- Stiffens the foot of a camera mast on a vehicle, where a round post meets a flat foot plate.
- Post: aluminium tube, 88.9 mm outside, 5.5 mm wall, upright and welded to the plate all round.
- Foot plate: aluminium, 15.9 mm thick. From the post's surface it extends 142 mm to one side and 185 mm to the front, and one part must suit both places.
- Load: a head and pan drive of about 47 kg, 150 mm ahead of the post's axis and 1.1 m above the plate. With a jolt of half g this makes about 320 N m at the foot.
- Two a year; outdoors in dry weather.

The 320 N m has to spread from the post into the plate beyond the ring weld. A triangular plate standing on edge does this with little metal: 115 mm along the foot and 130 mm up the post. It leaves 27 mm of foot plate free on the shorter side.

It is laser-cut from 6.35 mm 6061, which welds to both neighbours. If one gusset took the whole moment on a lever of about 150 mm, it would press with 2.1 kN. Over its 107 × 6.35 mm foot that is about 3 MPa, so stiffness decides here and not strength.

The inner corner is cut off by 8 mm to pass over the weld round the post. The two tips end in 6 mm flats, because a sharp point would melt away under the torch.

CAD program (OpenSCAD, mm):

```openscad
// Mast gusset, drawn lying flat: x runs along the foot plate from the post's surface, y up the post from the plate's top.

$fn = 96;

GUSSET_L = 115;
GUSSET_H = 130;
GUSSET_T = 6.35;

module gusset() {
    linear_extrude(GUSSET_T)
        polygon([[0, 8], [8, 0], [GUSSET_L, 0], [GUSSET_L, 6], [6, GUSSET_H], [0, GUSSET_H]]);
}

gusset();
```
